Over the battery of a stand-on truck, this member links two chassis walls whose facing sides are 612.3 mm apart, so that the mast's tilt cylinder can't pull the front wall forward; take its load as 22.5 kN of tension. The battery's lid rests on its top face, 802.7 mm above the ground, and is held by two M6 screws 159.3 and 449.3 mm from the rear wall, 410 mm from the truck's centre plane. A connector plate will hang against its inner side, 391 mm from that plane, the battery door is at 445 mm, and the battery, whose top is 626 mm above the ground, must roll out beneath. The lid reaches to 1 mm from both walls. Just under it, each wall also gets a post that starts 432.5 mm from the centre plane and a rail that ends 387 mm from it. One is needed per truck, 150 a year.

A straight pull between two flat walls asks for a straight bar. I saw it from 38.1 x 25.4 mm S235 flat bar, 612.3 mm long, and weld both ends.

Square ends won't do: a fillet on top would prop up the lid, and at the sides the posts and rails leave only 3.5 and 4 mm. So each end has a 6 mm x 45° bevel along its top and side edges, filled and ground flush before the posts and rails go on, with a 6 mm fillet below. Counting 4 mm of throat in the bevels, that is about 516 mm² of weld, at 44 MPa.

At a screw hole the section is (38.1 - 6) x 25.4 = 815 mm², so 22.5 kN gives 28 MPa. Stiffness matters more than strength here, and the bar stretches only about 0.07 mm.

The wide side lies flat. That gives the lid a broad seat, and puts the inner side at 391 mm for the connector plate, with 16 mm free to the door. The underside is at 777 mm, some 150 mm above the battery. Both M6 holes are tapped right through the 25.4 mm, so the lid needs no nuts.

The part in OpenSCAD (millimetres):

```openscad
// Frame tie. It carries the mast's pull over the battery, from the front wall to the bulkhead, which is the rear wall.
// x is measured from the truck's centre plane, y from its rear face, 400.7 mm behind that wall's front side, and z from the tie's top face.

$fn = 96;

T_WALL = 12.7;
T_TIE = 25.4;
BULKHEAD_Y = 388;
WELL_Y = BULKHEAD_Y + T_WALL;
FRONT_Y = 1013;
FRAME_TIE_X = 410;
COVER_TOP_SCREWS = [for (y = [560, 850]) [FRAME_TIE_X, y]];  // its only screws, so that the frame can flex
LEDGE_W = 38.1;
END_BEVEL = 6;  // filled with weld and ground flush: lid, posts and rails leave no room for a fillet
eps = 0.1;

module holes(d, a, b, spots) {
    for (p = spots)
        translate([p[0], p[1], a - eps])
            cylinder(d = d, h = b - a + 2 * eps);
}

module bar() {
    length = FRONT_Y - WELL_Y;

    // all edges of both ends but the two lowest, which get a fillet
    hull() {
        translate([FRAME_TIE_X - LEDGE_W / 2, WELL_Y + END_BEVEL, -T_TIE])
            cube([LEDGE_W, length - 2 * END_BEVEL, T_TIE]);
        translate([FRAME_TIE_X - LEDGE_W / 2 + END_BEVEL, WELL_Y, -T_TIE])
            cube([LEDGE_W - 2 * END_BEVEL, length, T_TIE - END_BEVEL]);
    }
}

difference() {
    bar();
    holes(6, -T_TIE, 0, COVER_TOP_SCREWS);
}
```
